This part closes the mouth of a vehicle's console bin round a hinged, locking lid. Datum: centre of the mouth, and the lid's top face as z = 0.

- Mouth: 336 by 242 mm, corners cut off 5 across by 14 along at the front, 24 by 28 at the rear.
- Lid: 174 wide, front edge at y = -81.5, front flange down to z = -12. It lands on two rubber stops, 4 high and squeezed 0.3, at x = ±50, y = -77.5. They need a seat.
- Latch: a cam 26 wide turns about y = -52. It reaches 28 forward when locked and 13 when open. It needs a strike, and its height will follow yours.
- Hinge: pin at y = 128.5, z = -6.2. The lid's leaf, its face 4.2 from the pin's axis, must stop on this part beyond 90°.
- Side panels: flanges below z = -2, with stud holes at x = ±104, y = -95 and 110.

A pull on the lid brings 300 N up on the strike. Damp cabin. 3,000 a year.

The strike and the stops' seat lie in nearly the same place, so one folded lip can serve both. I use 2.5 mm S355MC, the cold-forming grade, which takes the 2 mm inside radius of the folds, laser cut and folded, with powder after the studs and hinge leaf are welded on. The plate is 332 by 240 mm.

The opening's front edge folds down between two 5 mm relief slots, then turns inwards as a ledge 131 mm wide. Its top is at -12 - 4 + 0.3 = -15.7. It ends at y = -69.5, so the cam overlaps it by 10.5 mm when locked and clears it by 4.5 when open. With 300 N at its edge and 26 mm of width resisting, the ledge sees 169 MPa.

The front strip spans 208 mm between studs. Without the lip's help it would bend about 2.7 mm under 300 N, and nearly twice that in 2 mm sheet. The opening is 177 mm wide, for 1.5 mm beside the lid. Its rear edge at y = 134 stops the leaf at 100°.

CAD program (OpenSCAD, mm):

```openscad
// Top plate.

$fn = 96;

T = 2;  // depth of the plate's underside below z = 0
BEND_R = 2;  // inside radius of its folds
PLATE_W = 240;
PLATE_L = 332;
PLATE_T = 2.5;
PLATE_R = 2;
FRONT_CLIP = [5.5, 14.5];
REAR_CLIP = [25, 28.5];
OPEN_W = 177;
OPEN_FRONT = -83;
OPEN_REAR = 134;
LIP_W = 131;
LIP_Y = -83.5;
RELIEF_W = 5;
RELIEF_Y = -89.5;
LID_DEEP = 12;
BUMPER = [6, 10, 4];
SQUEEZE = 0.3;
// the lip's return, which is the strike
LEDGE_END = -69.5;
LEDGE_TOP = SQUEEZE - LID_DEEP - BUMPER[2];
LEDGE_R = 4;
eps = 0.01;

x = PLATE_W / 2;
y = PLATE_L / 2;
half = [
    [x - FRONT_CLIP[0], -y],
    [x, FRONT_CLIP[1] - y],
    [x, y - REAR_CLIP[1]],
    [x - REAR_CLIP[0], y],
];

top = PLATE_T - T;
back = LIP_Y - PLATE_T;
bottom = LEDGE_TOP - PLATE_T;

function arc(centre, r, from, to, steps = $fn / 4) = [
    for (i = [0:steps])
        let (a = from + (to - from) * i / steps)
            centre + r * [cos(a), sin(a)]
];

module relief() {
    reach = OPEN_FRONT - RELIEF_Y - RELIEF_W / 2;
    hull()
        for (v = [-reach, reach])
            translate([0, v]) circle(d = RELIEF_W);
}

module plate() {
    translate([0, 0, -T])
        linear_extrude(PLATE_T)
            difference() {
                offset(r = PLATE_R) offset(delta = -PLATE_R)
                    polygon(concat(half, [for (i = [3:-1:0]) [-half[i][0], half[i][1]]]));
                translate([0, (OPEN_FRONT + OPEN_REAR) / 2])
                    square([OPEN_W, OPEN_REAR - OPEN_FRONT], center = true);
                translate([0, OPEN_FRONT])
                    square([LIP_W, 2 * (OPEN_FRONT - LIP_Y + PLATE_T + BEND_R)], center = true);
                for (side = [-1, 1])
                    translate([side * (LIP_W + RELIEF_W) / 2, OPEN_FRONT]) relief();
            }
}

// section of the strike, y across and z up
module strike_profile() {
    upper = [back - BEND_R, -T - BEND_R];
    lower = [LIP_Y + BEND_R, LEDGE_TOP + BEND_R];
    polygon(concat(
        [[RELIEF_Y, -T]],
        arc(upper, BEND_R, 90, 0),
        arc(lower, BEND_R + PLATE_T, 180, 270),
        [[LEDGE_END, bottom], [LEDGE_END, LEDGE_TOP]],
        arc(lower, BEND_R, 270, 180),
        arc(upper, BEND_R + PLATE_T, 0, 90),
        [[RELIEF_Y, top]]
    ));
}

// strike seen from above, with the free corners of its ledge rounded
module strike_outline() {
    hull() {
        translate([-LIP_W / 2, RELIEF_Y])
            square([LIP_W, LEDGE_END - LEDGE_R - RELIEF_Y]);
        for (side = [-1, 1])
            translate([side * (LIP_W / 2 - LEDGE_R), LEDGE_END - LEDGE_R])
                circle(r = LEDGE_R);
    }
}

// strike, folded from the opening: the lid lands on its ledge, and the cam catches under it
module strike() {
    intersection() {
        rotate([90, 0, 90])
            linear_extrude(LIP_W, center = true) strike_profile();
        translate([0, 0, bottom - eps])
            linear_extrude(top - bottom + 2 * eps) strike_outline();
    }
}

union() {
    plate();
    strike();
}
```
